Between a pump's front plate and its removable valve, a piece is needed that clamps the valve's drive to the plate and gives the valve a flat face to stand on. The drive must stay fixed when the valve comes off. The plate's front face and the valve's axis are the datum. The valve is 40 mm across, with a flat 16 mm below its axis; its 21.95 mm spigot passes through to a 22 mm bore in the plate, which alone must centre it. Two M3 screws hold the valve, at 14.16 mm right and 10.29 mm up and at the opposite point. The drive has M3 threads, 6 mm deep, that begin 17 mm behind the datum, 15 mm either side of the axis. Below the valve, a syringe cap comes within 4.7 mm of the plate. The need is 1,500 a year.

The drive's screws must vanish under the valve, so they are countersunk into a disc. At 3.5 mm thick it takes the 1.8 mm cone of an M3 countersunk head and keeps 1.7 mm beneath it. M3 x 25 screws then reach 4.5 mm into the drive's threads. The disc also stays 1.2 mm clear of the syringe cap.

It is turned from 6061 aluminium, faced on both sides so that the valve stands square, then drilled. The outside is 39.5 mm, just within the valve's round edge; below the valve's flat it stands out by 3.75 mm, behind the syringe cap.

The bore is 22.3 mm, wider than the plate's 22 mm, so that it does not compete in centring the spigot. Its front edge is broken to lead the spigot in. The valve's own screws pass through 3.2 mm holes.

CAD program (build123d, mm):

```python
"""Valve seat."""

import math
from build123d import *

CLEAR = {2: 2.2, 2.5: 2.7, 3: 3.2}
BREAK = 0.3  # chamfer on the bore's front edge
SPIGOT_ROOM = 22.3
SEAT_D = 39.5
SEAT_T = 3.5
SCREW_R, SCREW_ANGLE = 17.5, 36
SCREW_X, SCREW_V = SCREW_R * math.cos(math.radians(SCREW_ANGLE)), SCREW_R * math.sin(math.radians(SCREW_ANGLE))
BRIGHT_SCREWS = [(SCREW_X, SCREW_V), (-SCREW_X, -SCREW_V)]
SEAT_SCREWS = [(-15, 0), (15, 0)]
SEAT_CSK = 6.8
UP = (Align.CENTER, Align.CENTER, Align.MIN)

with BuildPart() as seat:
    Cylinder(SEAT_D / 2, SEAT_T, align=UP)
    with Locations((0, 0, SEAT_T)):
        CounterSinkHole(SPIGOT_ROOM / 2, SPIGOT_ROOM / 2 + BREAK, counter_sink_angle=90)
    with Locations(*BRIGHT_SCREWS):
        Hole(CLEAR[3] / 2)
    with Locations(*[(x, y, SEAT_T) for x, y in SEAT_SCREWS]):
        CounterSinkHole(CLEAR[3] / 2, SEAT_CSK / 2, counter_sink_angle=90)

result = seat.part
```
